Design the front end of a 60 mm servo motor, which centres it on a machine and carries the shaft's main bearing; lengths run rearwards from the mounting face. The machine has a 50 mm bore for a 3 mm pilot and M4 screws on a 70 mm circle, driven from behind, and the housing starts at 6.5 with a 56 mm bore, M3 threads at (26.5, 16) and its quarter turns, whose cap heads must stay below the mounting face, and a 3 mm dowel at (16, 26.5) that stands out 2.5 mm. Inside sit a 24 × 5 mm shaft seal from -3 to 2, a circlip sweeping 22 mm from 3.5 to 4.5, and a 32 × 9 mm bearing from 4.5 to 13.5 under a clamp plate with four M2.5 screws on a 39.5 mm circle; the bearing brings 263 N radially and 68 N axially, water jets must stay out, and 50,000 are needed a year.

At 50,000 a year a die pays, so this is an A380 casting with 0.4 mm of stock where pilot, spigot, seal seat and bearing pocket are turned.

The bearing hub hangs on a 2.5 mm web, which necks to 1.2 mm all round where it passes the pilot's root into the spigot. Eight ribs tie it to the spigot, four of them through the bosses for the clamp plate's screws, so the radial load does not rest on the web alone.

The pocket is 8.75 mm deep for a 9 mm bearing. The ring stands 0.25 mm proud, and the plate clamps the ring before it reaches the hub. A 28 mm relief ahead of the pocket gives the circlip room to turn.

Notches 3.5 mm deep in the flange's edges sink the 3 mm screw heads and leave 3 mm of metal under them. Their draft takes them from 7.2 mm at the cast mouth to 6.5 mm at the floor, which leaves 0.4 mm a side round a knurled M3 head of up to 5.68 mm. A 6.4 mm mouth would leave 5.7 mm at the floor, and a head that met the cast wall would ride up on it and could pass the mounting face. The 55.96 mm spigot has a groove that squeezes a 1 mm O-ring by 20 %.

The part in CadQuery (millimetres):

```python
"""Front flange."""

from math import cos, radians, sin, tan
import cadquery as cq

FLANGE_W = 60
FLANGE_T = 6.5
FLANGE_CORNER_R = 6
BOLT_CIRCLE = 70
MOUNT_HOLE_D = 4.5
SPOT_FACE_D, SPOT_FACE_DEPTH = 8, 0.3
NOTCH_W, NOTCH_DEPTH = 7.2, 3.5  # the draft leaves 6.5 at the floor, for knurled heads of up to 5.68
PILOT_D, PILOT_H = 50, 3
PILOT_RECESS_R, PILOT_RECESS_DEPTH = (15, 21.5), 1.5
HUB_D = 36
WEB_TOP = 1
RIB_T = 2
SEAL_D = 24
SEAL_W = 5
SEAL_LIP_D, SEAL_LIP_T = 20, 1
RELIEF_D = 28
CAST_STOCK = 0.4
DRAFT_OUT, DRAFT_IN = 2, 3
LEAD_IN = 0.4
CASE_FAR, CASE_NEAR = 26.5, 16
FRONT_BORE_D = 56
SPIGOT_L, SPIGOT_PLAY, SPIGOT_WALL = 4.5, 0.04, 2.5
ORING_GROOVE_W = 1.5
ORING_GROOVE_DEPTH = 0.78
DOWEL_D = 3
DOWEL_PLAY = 0.1
FRONT_DOWEL_OUT = 2.5
FRONT_BEARING = (15, 32, 9, 20.4)  # 6002
FRONT_BEARING_Z = 4.5
KEEPER_CORNER_R = 4
KEEPER_CIRCLE = 39.5
KEEPER_THREAD_L = 6
KEEPER_PINCH = 0.25  # the outer ring stands proud of the hub, by 0.1 at the least, so that the keeper clamps it
CLEARANCE = {2: 2.4, 2.5: 2.9, 3: 3.4}
TAP_DRILL = {2: 1.6, 2.5: 2.05, 3: 2.5, 4: 3.3}
PITCH = {2: 0.4, 2.5: 0.45, 3: 0.5, 4: 0.7}
HUB_END = FRONT_BEARING_Z + FRONT_BEARING[2]
HUB_FACE = HUB_END - KEEPER_PINCH


def polar(radius, angle):
    return radius * cos(radians(angle)), radius * sin(radians(angle))


def turn(point, angle):
    """A point, with whatever follows its x and y, turned about Z."""
    c, s = cos(radians(angle)), sin(radians(angle))
    return (point[0] * c - point[1] * s, point[0] * s + point[1] * c, *point[2:])


def pinwheel(*points):
    return [turn(p, 90 * k) for k in range(4) for p in points]


def slope(length, angle):
    return length * tan(radians(angle))


MOUNT_HOLES = pinwheel(polar(BOLT_CIRCLE / 2, 45))
FLANGE_SCREWS = pinwheel((CASE_FAR, CASE_NEAR))
FRONT_DOWEL = (CASE_NEAR, CASE_FAR)
KEEPER_SCREWS = pinwheel(polar(KEEPER_CIRCLE / 2, 45))


def outline(corners):
    """A closed outline through corners (x, y) or (x, y, radius)."""
    points = [c[:2] for c in corners]
    sketch = cq.Sketch().polygon([*points, points[0]])
    for x, y, *radius in corners:
        if radius and radius[0] > 0:
            sketch = sketch.reset().vertices(cq.selectors.NearestToPointSelector((x, y, 0))).fillet(radius[0])
    return sketch.reset()


def round_piece(corners):
    """A round piece about Z, from the corners (radius, z) of its half section."""
    return cq.Workplane("XZ").placeSketch(outline(corners)).revolve(360, (0, 0, 0), (0, 1, 0))


def drilled(d, depth, thread=0, thread_depth=0, point=140):
    """A blind hole from z = 0 downward, with its drill point and its thread at the major diameter."""
    mouth = [(thread / 2, 0), (thread / 2, -thread_depth), (d / 2, -thread_depth)] if thread else [(d / 2, 0)]
    return round_piece([(0, 0), *mouth, (d / 2, -depth), (0, -depth - d / 2 / tan(radians(point / 2)))])


def tapped(d, thread_depth):
    return drilled(TAP_DRILL[d], thread_depth + 3 * PITCH[d], d, thread_depth)


def spigot_profile(d, root, way):
    """The outside of a spigot from its root to its tip: O-ring groove and lead-in."""
    r, start = (d - SPIGOT_PLAY) / 2, (SPIGOT_L - ORING_GROOVE_W) / 2 - LEAD_IN / 2
    steps = [(r, 0), (r, start), (r - ORING_GROOVE_DEPTH, start), (r - ORING_GROOVE_DEPTH, start + ORING_GROOVE_W), (r, start + ORING_GROOVE_W),
             (r, SPIGOT_L - LEAD_IN), (r - LEAD_IN, SPIGOT_L)]
    return [(x, root + way * z) for x, z in steps]


HUB_FACE_R = KEEPER_CIRCLE / 2 + KEEPER_CORNER_R
FLANGE_SEAL_BORE = [(SEAL_D / 2 + LEAD_IN, -PILOT_H), (SEAL_D / 2, LEAD_IN - PILOT_H), (SEAL_D / 2, SEAL_W - PILOT_H), (SEAL_LIP_D / 2, SEAL_W - PILOT_H)]
FLANGE_BEARING_BORE = [(FRONT_BEARING[1] / 2 + LEAD_IN, HUB_FACE), (FRONT_BEARING[1] / 2, HUB_FACE - LEAD_IN), (FRONT_BEARING[1] / 2, FRONT_BEARING_Z),
                       (RELIEF_D / 2, FRONT_BEARING_Z), (RELIEF_D / 2, SEAL_W - PILOT_H + SEAL_LIP_T), (SEAL_LIP_D / 2, SEAL_W - PILOT_H + SEAL_LIP_T)]


def front_flange_casting():
    s, seal_floor = CAST_STOCK, SEAL_W - PILOT_H
    front, back, rim, hub = -PILOT_H - s, FLANGE_T + s, FLANGE_T + SPIGOT_L + s, HUB_FACE + s
    rim_r, recess = FRONT_BORE_D / 2 - SPIGOT_WALL, PILOT_RECESS_DEPTH - PILOT_H
    square = cq.Sketch().rect(FLANGE_W, FLANGE_W).vertices().fillet(FLANGE_CORNER_R).reset()
    casting = cq.Workplane("XY", origin=(0, 0, back)).placeSketch(square).extrude(-FLANGE_T - 2 * s, taper=DRAFT_OUT)
    casting = casting.cut(cq.Workplane("XY", origin=(0, 0, -s)).circle(PILOT_D / 2 + s).extrude(FLANGE_T + 2 * s))
    # Pilot, web, spigot and bearing hub
    casting = casting.union(round_piece([
        (SEAL_D / 2 - s, front), (PILOT_RECESS_R[0] - 0.5, front), (PILOT_RECESS_R[0], recess, 0.8), (PILOT_RECESS_R[1], recess, 0.8), (PILOT_RECESS_R[1] + 0.5, front),
        (PILOT_D / 2 + s, front), (PILOT_D / 2 + s + slope(PILOT_H, DRAFT_IN), -s), (FRONT_BORE_D / 2 + s + slope(SPIGOT_L, DRAFT_IN), back), (FRONT_BORE_D / 2 + s, rim),
        (rim_r, rim), (rim_r - slope(rim - WEB_TOP, DRAFT_IN), WEB_TOP, 1), (HUB_D / 2 + slope(hub - WEB_TOP, DRAFT_IN), WEB_TOP, 1), (HUB_D / 2, hub),
        (FRONT_BEARING[1] / 2 - s, hub), (FRONT_BEARING[1] / 2 - s - slope(FRONT_BEARING[2], DRAFT_IN), FRONT_BEARING_Z + s, 0.5),
        (RELIEF_D / 2 - s, FRONT_BEARING_Z + s), (RELIEF_D / 2 - s - 0.2, seal_floor + SEAL_LIP_T + s, 0.5), (SEAL_LIP_D / 2 - s, seal_floor + SEAL_LIP_T + s),
        (SEAL_LIP_D / 2 - s - 0.2, seal_floor - s), (SEAL_D / 2 - s - slope(SEAL_W, DRAFT_IN + 1), seal_floor - s, 0.5)]))
    # Bosses for the keeper's screws, tied to the spigot, and ribs between them
    web = cq.Workplane("XY", origin=(0, 0, WEB_TOP))
    casting = casting.union(web.pushPoints(KEEPER_SCREWS).circle(3.2).extrude(hub - WEB_TOP, taper=DRAFT_OUT))
    casting = casting.union(
        web.polarArray((HUB_D / 2 + rim_r) / 2, 0, 360, 8)
        .rect(rim_r - HUB_D / 2 + 2, RIB_T + 0.8)
        .extrude(FLANGE_T + SPIGOT_L / 2 - WEB_TOP, taper=DRAFT_IN)
    )
    # Notches that take the heads of the flange screws
    notch = (
        cq.Workplane("XY", origin=(0, 0, -s))
        .center(CASE_FAR + NOTCH_W / 2, CASE_NEAR)
        .slot2D(2 * NOTCH_W, NOTCH_W)
        .extrude(NOTCH_DEPTH + s, taper=DRAFT_IN + 2)
    )
    for k in range(4):
        casting = casting.cut(notch.rotate((0, 0, 0), (0, 0, 1), 90 * k))
    return casting


def make_front_flange():
    far = FLANGE_W
    flange = front_flange_casting()
    # Mounting face, pilot and seal seat
    flange = flange.cut(round_piece([(0, -far), (far, -far), (far, 0), (PILOT_D / 2, 0), (PILOT_D / 2, LEAD_IN - PILOT_H), (PILOT_D / 2 - LEAD_IN, -PILOT_H),
                                     *FLANGE_SEAL_BORE, (SEAL_LIP_D / 2, FRONT_BEARING_Z), (0, FRONT_BEARING_Z)]))
    # Rear face, spigot and bearing pocket
    flange = flange.cut(round_piece([(0, far), (far, far), (far, FLANGE_T), *spigot_profile(FRONT_BORE_D, FLANGE_T, 1), (HUB_FACE_R, FLANGE_T + SPIGOT_L), (HUB_FACE_R, HUB_FACE),
                                     *FLANGE_BEARING_BORE, (0, FLANGE_BEARING_BORE[-1][1])]))
    rear = cq.Workplane("XY", origin=(0, 0, FLANGE_T))
    flange = flange.copyWorkplane(rear).pushPoints(MOUNT_HOLES).cboreHole(MOUNT_HOLE_D, SPOT_FACE_D, SPOT_FACE_DEPTH)
    flange = flange.copyWorkplane(rear).pushPoints(FLANGE_SCREWS).hole(CLEARANCE[3])
    flange = flange.cut(drilled(DOWEL_D + DOWEL_PLAY, FRONT_DOWEL_OUT + 0.5).translate((*FRONT_DOWEL, FLANGE_T)))
    for x, y in KEEPER_SCREWS:
        flange = flange.cut(tapped(2.5, KEEPER_THREAD_L).translate((x, y, HUB_FACE)))
    return flange


result = make_front_flange()
```
